Design the fixed base of an outrunner drone motor, 6,000 a year. Heights are from the mounting face.

- **Arm bracket:** four M4 screws on a 40 mm circle; the motor must fit in 45 degree steps.
- **Bearings, 24 × 6:** one fast at 4 to 10, pressed and bonded with retaining compound, taking 160 N upward; one sliding at 24 to 30 on a 23.6 mm wave washer 0.5 high. A 20.4 mm spacer collar turns between them.
- **Stator:** bore 57, at 13 to 31, bonded; its underside is bare inside 59.4 diameter. A 2 × 6 key pin sits at 28.5 radius in line with the grommet, top at 28. Torque 5.9 N m.
- **Wiring:** under the stator, down to 3.5, from 29.5 to 41 radius, and near 43 above 5.
- **Grommet:** neck 11 × 13.8, corners 3.3, centred at 36.5 radius, gripping 3 mm.
- **Turning parts:** ring 91.6 across from 11.5 up; cap lip, 35.6 to 38 diameter, from 29 up; disc 23 across, from 1.2 to 3.5, under the lower bearing.

Cooling air enters here. Outdoors, spray, up to 60 °C.

The air gap depends on three seats sharing one axis, so bearing tube, stator hub and plate are one piece of 6061-T6, with those seats turned in one chucking. Milling and black anodising follow, with the three seats masked so that the coating doesn't change their fits, and the chamfer is then cut bright.

The lower bearing seat is 24 N7 and the upper 24 G7. The 21 mm bore between them clears the collar and leaves a shoulder at each end: one takes the thrust, the other the washer. The hub is 56.94 mm, leaving a bond line in the core. Its shoulder is 58.4 mm, inside the bare zone.

Eight tapped holes give the 45 degree steps. Between them, eight windows lead air up between 1.6 mm ribs. Twenty-one more slots, 3.7 mm deep, pass through the 3 mm plate. Under the stepped rim they leave a 1.3 mm ledge that ties the spokes together. The spokes can be 2.7 mm wide because they carry only the rim. About 40 degrees stay solid round the lead exit.

CAD program (CadQuery, mm):

```python
"""Base. Mounting plate, stator seat and bearing tube in one piece. The chamfer is cut bright after anodising."""

import math
import cadquery as cq

LEAD_IN = 0.4  # chamfer at the mouth of every fit
GLUE = 0.03  # bond line
M4_PITCH, M4_MOUTH = 0.7, 4.5
BEARING_D = 24
BEARING_W = 6
FAST_SEAT_D = BEARING_D - 0.015
SLIDING_SEAT_D = BEARING_D + 0.015
LOWER_BEARING_Z, UPPER_BEARING_Z = 4, 24
WASHER_H = 0.5
WASHER_Z, TUBE_BORE = UPPER_BEARING_Z - WASHER_H, 21
SPACER_Z = LOWER_BEARING_Z + BEARING_W
SHIM_Z = UPPER_BEARING_Z + BEARING_W
STACK_Z = 13
STATOR_BORE = 57
PIN_D, PIN_L = 2, 6  # keys the core to the hub
BODY_D, FACE_D, CHAMFER_H = 92, 80.6, 6.5
PLATE_T, RECESS_D = 3, 82
RIM_H, RIM_STEPS = 10.7, [(86, 5), (89.4, 7.5)]  # bore and floor of each step inside the rim
SLOTS, SLOT_PITCH, SLOT_INNER_R, SLOT_DEPTH, SPOKE_W = 21, 15.25, 27.7, 3.7, 2.7
MOUNT_HOLES, MOUNT_PCD, MOUNT_THREAD = 8, 40, 4  # M4 on a 40 circle, for the arm's bracket
MOUNT_TAPPED, MOUNT_DRILLED = 6.3, 7.6
WINDOW_R, WINDOW_WEB, WINDOW_FILLET = (15.8, 24.2), 8.3, 1.7
EXIT_X, EXIT_SIZE, EXIT_FILLET = 36.5, (11, 13.8), 3.3
SHOULDER_D, HUB_D, HUB_H, HUB_FLOOR = STATOR_BORE + 1.4, STATOR_BORE - 2 * GLUE, 28, 9.5
HUB_UNDERCUT = [(HUB_D - 0.6, STACK_Z), (HUB_D - 0.6, STACK_Z + 0.7), (HUB_D, STACK_Z + 1.5)]  # clears the core's edge
TUBE_D, TUBE_H = 28, SHIM_Z
POCKET_R, RIB_W, POCKET_FILLET = (14.2, 27), 1.6, 3.3  # air passages between the hub's ribs
SLOT_ANGLES = [180 + SLOT_PITCH * (k - SLOTS // 2) for k in range(SLOTS)]


def sectors(radii, count, web, corner, height):
    """Round-cornered openings between two radii, parted by parallel webs; the first web lies on +x."""
    webs = (
        cq.Workplane("XY")
        .polarArray(radii[1] / 2 + 1, 0, 360, count)
        .box(radii[1], web, 3 * height)
    )
    ring = cq.Workplane("XY").circle(radii[1]).circle(radii[0]).extrude(height)
    return ring.cut(webs).edges("|Z").fillet(corner)


def base_slot():
    """A cooling slot on +x: round at its inner end, running out through the chamfer between parallel spokes."""
    half = math.radians(SLOT_PITCH / 2)
    sin, cos = math.sin(half), math.cos(half)
    centre = (SLOT_INNER_R - SPOKE_W / 2) / (1 - sin)
    inner, outer = (
        (r * cos + SPOKE_W / 2 * sin, r * sin - SPOKE_W / 2 * cos)
        for r in (centre * cos, BODY_D / 2)
    )
    return (
        cq.Workplane("XY")
        .moveTo(*inner)
        .lineTo(*outer)
        .lineTo(outer[0], -outer[1])
        .lineTo(inner[0], -inner[1])
        .threePointArc((SLOT_INNER_R, 0), inner)
        .close()
        .extrude(SLOT_DEPTH)
    )


(step_d, step_z), (rim_bore, rim_z) = RIM_STEPS

# half of the turned section, from (diameter, z) corners
section = [
    (FAST_SEAT_D, LEAD_IN), (FAST_SEAT_D + 2 * LEAD_IN, 0), (FACE_D, 0), (BODY_D, CHAMFER_H), (BODY_D, RIM_H),
    (rim_bore, RIM_H), (rim_bore, rim_z), (step_d, rim_z), (step_d, step_z), (RECESS_D, step_z),
    (RECESS_D, PLATE_T), (SHOULDER_D, PLATE_T), (SHOULDER_D, STACK_Z), *HUB_UNDERCUT,
    (HUB_D, HUB_H - LEAD_IN), (HUB_D - 2 * LEAD_IN, HUB_H), (TUBE_D, HUB_H), (TUBE_D, TUBE_H),
    (SLIDING_SEAT_D + 2 * LEAD_IN, TUBE_H), (SLIDING_SEAT_D, TUBE_H - LEAD_IN), (SLIDING_SEAT_D, WASHER_Z),
    (TUBE_BORE, WASHER_Z), (TUBE_BORE, SPACER_Z), (FAST_SEAT_D, SPACER_Z),
]
base = (
    cq.Workplane("XZ")
    .polyline([(d / 2, z) for d, z in section])
    .close()
    .revolve(360, (0, 0), (0, 1))
)

# cooling slots and the cable exit
slot = base_slot()
for angle in SLOT_ANGLES:
    base = base.cut(slot.rotate((0, 0, 0), (0, 0, 1), angle))
cable_exit = (
    cq.Workplane("XY")
    .center(EXIT_X, 0)
    .rect(*EXIT_SIZE)
    .extrude(SLOT_DEPTH)
    .edges("|Z")
    .fillet(EXIT_FILLET)
)
base = base.cut(cable_exit)

# windows in the floor, pockets in the hub
base = base.cut(sectors(WINDOW_R, MOUNT_HOLES, WINDOW_WEB, WINDOW_FILLET, HUB_FLOOR))
base = base.cut(sectors(POCKET_R, MOUNT_HOLES, RIB_W, POCKET_FILLET, TUBE_H).translate((0, 0, HUB_FLOOR)))

# mounting holes, from below
base = (
    base.faces("<Z")
    .workplane(origin=(0, 0, 0))
    .polarArray(MOUNT_PCD / 2, 0, 360, MOUNT_HOLES)
    .cskHole(MOUNT_THREAD, M4_MOUTH, 90, depth=MOUNT_TAPPED)
    .polarArray(MOUNT_PCD / 2, 0, 360, MOUNT_HOLES)
    .hole(MOUNT_THREAD - M4_PITCH, MOUNT_DRILLED)
)

# pin hole
pin_hole = (
    cq.Workplane("XY", origin=(STATOR_BORE / 2, 0, HUB_H))
    .circle(PIN_D / 2 + GLUE)
    .extrude(-PIN_L)
)
result = base.cut(pin_hole)
```
